- An end wall for an air-driven timer: it carries one end of the camshaft and one end of the sheet cover.
- Stands upright on a 20 mm steel shelf that can be reached from below. Datum: shelf top, on the centre line.
- Camshaft: axis at 120 mm, in a plain bush 22 mm outside and 16 mm long. Shaft and cams weigh about 4 kg, shared with the far wall.
- Cover: one 2 mm sheet over both walls, removable for setting the cams.
- The far wall will copy this outline. It carries a hand valve 60 mm wide, between 187 and 219 mm high.
- Inside: cams sweep 33 mm round the shaft; the valves under them stand on feet 100 mm wide.
- Oil mist and dust outside.
- Make 10 a year.

This is a flat plate with a few holes, so laser cutting gives the outline and a jig places the holes. The load is trivial; the threads and the bush set the thickness. I take 15 mm mild steel, which supports nearly the whole 16 mm bush and lets an M8 thread run into the plate's edge with 3.5 mm of metal on each side.

The outline is 206 mm wide and 233 mm high, which puts 14 mm of plate above the hand valve on the far wall and leaves space beside the valves' feet. The two upper corners are rounded to 60 mm, so that the cover can be rolled over them from one sheet.

Two M8 threads in the bottom edge, 140 mm apart, take screws from under the shelf. An M5 thread in each side edge, 40 mm up, holds the cover, so it comes off without disturbing the shaft.

The part in CadQuery (millimetres):

```python
"""Timer front, drawn lying flat: x runs across from the centre line, y up from the shelf top, and z from the inner face outward."""

import cadquery as cq

THREADS = {5: (0.8, 4.2), 8: (1.25, 6.8)}
SHELF_Z = 595
SHELF_T = 20
TIMER_W = 206
TIMER_H = 233
TIMER_R = 60
TIMER_PLATE = 15
CAM_Z = 735


def fitted(body, plane, points, d, lead=0.5):
    """A hole of H7: reamed, bored or honed."""
    return body.copyWorkplane(cq.Workplane(plane)).pushPoints(points).cskHole(d, d + 2 * lead, 90)


def tapped(body, plane, points, d, depth):
    pitch, core = THREADS[d]
    return body.copyWorkplane(cq.Workplane(plane)).pushPoints(points).cboreHole(core, d, depth, depth + 2 * pitch)


TIMER_SCREWS = [(-70, 0), (70, 0)]
HOOD_SCREW_Z = 40

bore = 22

plate = (
    cq.Workplane("XY")
    .box(TIMER_W, TIMER_H, TIMER_PLATE, centered=(True, False, False))
    .edges("|Z and >Y")
    .fillet(TIMER_R)
)
plate = fitted(plate, cq.Plane((0, 0, TIMER_PLATE), (1, 0, 0), (0, 0, 1)), [(0, CAM_Z - SHELF_Z - SHELF_T)], bore)
plate = tapped(plate, cq.Plane((0, 0, TIMER_PLATE / 2), (1, 0, 0), (0, -1, 0)), TIMER_SCREWS, 8, 20)
for i in (-1, 1):
    side = cq.Plane((i * TIMER_W / 2, HOOD_SCREW_Z, TIMER_PLATE / 2), (0, 1, 0), (i, 0, 0))
    plate = tapped(plate, side, [(0, 0)], 5, 12)

result = plate
```
